This part ties a shaker's drive to its feet and adds at least 1.3 kg low down, as far forward as possible, because the front feet are lightly loaded. It lies on a 1.2 mm steel floor.

Positions in mm from the motor's upright axis, x right, y back:
- Feet, M4 from below: (±100, -108), (±100, 96).
- Motor bracket, M4 from above: (±53, ±20). Earth screw, M4: (92, 16).
- Pillars stand on it, held by M5 screws from below: (±100, ±68).
- Power supply, M3 from below: (-39.5, 75), (15.5, 75). Its underside must be 5 mm or more off the floor.
- Drains of 4 mm, to stay open: (±86, ±68), (±114, ±68).
- Keep free: an 80 x 56 circuit board centred on (0, -68), and 20 mm round an earth stud at (57, 66).

The motor's underside is 10.8 mm above the floor; side rails start at x = ±117.5. The crank pulls with 90 N, turning. Spills happen. 1,000 a year.

One flat steel plate can be base and weight together. At 6 mm it takes M4 threads directly, lifts the supply 6 mm and leaves 4.8 mm under the motor. It is laser cut from S235, then drilled and tapped, and zinc plated against spills.

The outline follows the fixings. Two bars, 20 mm wide, run from front feet to rear feet under the pillars. A 62 mm waist joins them under the motor bracket, and a tongue 72 mm wide reaches back under the supply. In front the bars widen to 64 mm on both sides of the circuit board, 6 mm clear of it, which puts the extra weight where the feet need it. The area is about 32,000 mm², so the mass is 32,000 x 6 x 0.00785 = 1,500 g.

Nine holes are tapped M4. Pillar and supply screws pass through clear holes. The widened front covers two drains, so it has 5.5 mm holes over them; the other drains lie outside the outline. Corners are rounded to 8 mm.

The part in OpenSCAD (millimetres):

```openscad
// Ballast.

$fn = 96;

CLEAR_4 = 4.5;
CLEAR_5 = 5.5;
SUPPLY_AT = [-12, 75];
SUPPLY_SCREWS = [[-27.5, 0], [27.5, 0]];
FRAME_EARTH_AT = [92, 16];
LEG_X = 100;
MOUNT_Y = 68;
FEET = [for (side = [-1, 1], y = [-108, 96]) [side * LEG_X, y]];
MOUNTS = [for (side = [-1, 1], end = [-1, 1]) [side * LEG_X, end * MOUNT_Y]];
DRAINS = [for (p = MOUNTS, dx = [-14, 14]) p + [dx, 0]];
BALLAST_T = 6;
BALLAST_BAR = 20;
BALLAST_WAIST = 62;
BALLAST_R = 8;
BALLAST_WING = 64;  // the bars are this wide beside the driver board: their weight keeps the front feet down under the rated load
TONGUE = [72, 90];
BRACKET_X = 38;
BRACKET_FOOT = 22;
BRACKET_SCREWS = [for (side = [-1, 1], y = [-20, 20]) [side * (BRACKET_X + BRACKET_FOOT - 7), y]];
BALLAST_TAPS = concat(FEET, BRACKET_SCREWS, [FRAME_EARTH_AT]);

front = FEET[0][1] - BALLAST_BAR / 2;
rear = FEET[1][1] + BALLAST_BAR / 2;
eps = 0.01;

// Circles of one diameter at their places.
module holes(d, places) {
    for (p = places)
        translate(p) circle(d = d);
}

function shifted(places, by) = [for (p = places) p + by];

module ballast_cuts() {
    drains = [for (p = DRAINS) if (abs(p[0]) < LEG_X && p[1] < 0) p];  // those under the wings
    holes(CLEAR_5, concat(MOUNTS, drains));
    holes(CLEAR_4, shifted(SUPPLY_SCREWS, SUPPLY_AT));
}

module plan() {
    square([2 * LEG_X, BALLAST_WAIST], center = true);
    for (side = [-1, 1]) {
        translate([side * LEG_X, (front + rear) / 2])
            square([BALLAST_BAR, rear - front], center = true);
        translate([side * (LEG_X + BALLAST_BAR / 2 - BALLAST_WING / 2), front / 2])
            square([BALLAST_WING, -front], center = true);
    }
    translate([SUPPLY_AT[0] - TONGUE[0] / 2, 0])
        square(TONGUE);
}

module ballast() {
    difference() {
        linear_extrude(BALLAST_T)
            // round the outer and the inner corners
            offset(r = BALLAST_R) offset(r = -2 * BALLAST_R) offset(delta = BALLAST_R)
                plan();
        translate([0, 0, -eps])
            linear_extrude(BALLAST_T + 2 * eps) {
                holes(4, BALLAST_TAPS);
                ballast_cuts();
            }
    }
}

ballast();
```
